- Carries the hydraulic power unit of a pallet stacker off a steel bulkhead.
- Positions: x from the fork carriage's face, y from the truck's centre, z from the floor.
- The bulkhead's face is at x 568. A hose opening, 80 mm across, is centred in it at y -340, z 457 and must stay clear.
- The power unit's fixing face lies at y -260, and the unit stands out toward -y. It has two M10 threads at x 664 and 746, z 457, reached from the +y side.
- It weighs about 23 kg with oil, centred roughly 70 mm out from its fixing face. Allow three times that for bumps.
- Dry indoor use, with some oil.
- 200 needed a year.

Everything here can lie in one plane, so the bracket is a single flat plate: 10 mm S235, laser-cut, welded by its end to the bulkhead and painted with it. It occupies y -250 to -260, and the hose opening begins at y -300.

The plate is 120 mm high at the bulkhead, where bending is greatest, and tapers to 50 mm at the free end. Three times the unit's weight is about 680 N. At 137 mm from the weld that makes only 4 MPa in bending. The unit also hangs 70 mm to one side and twists the plate, which adds about 20 MPa.

Two 11 mm holes give the M10 screws clearance, and 24 mm of plate remains beyond the outer one's centre. The outer corners are rounded to 10 mm.

The model, in OpenSCAD:

```openscad
// Pump bracket.

$fn = 96;

WALL = 8;
MID_X = 560;
BAY_X = MID_X + WALL;
HOSE_DUCT_Z = 457;
PUMP_X = 705;
PUMP_Y = -260;
PUMP_Z = HOSE_DUCT_Z;
PUMP_HOLES = 82;
PUMP_BRACKET_T = 10;
FREE_M10 = 11;  // ISO 273 clearance hole
SIDES = [1, -1];
CORNER_R = 10;

PUMP_SCREWS = [for (s = SIDES) [PUMP_X + s * PUMP_HOLES / 2, PUMP_Z]];

// Outline in x and z: rounded at the pump end, sharp at the bay wall.
module profile() {
    wall_end = [[BAY_X, PUMP_Z + 60], [BAY_X, PUMP_Z - 60]];
    pump_end = [[PUMP_X + 65, PUMP_Z - 25], [PUMP_X + 65, PUMP_Z + 25]];

    hull() {
        offset(r = CORNER_R)
            offset(delta = -CORNER_R)
                polygon(concat(wall_end, pump_end));
        polygon(concat(wall_end, [[PUMP_X, PUMP_Z]]));
    }
}

translate([0, PUMP_Y + PUMP_BRACKET_T, 0])
    rotate([90, 0, 0])
        linear_extrude(PUMP_BRACKET_T)
            difference() {
                profile();
                for (p = PUMP_SCREWS)
                    translate(p)
                        circle(d = FREE_M10);
            }
```
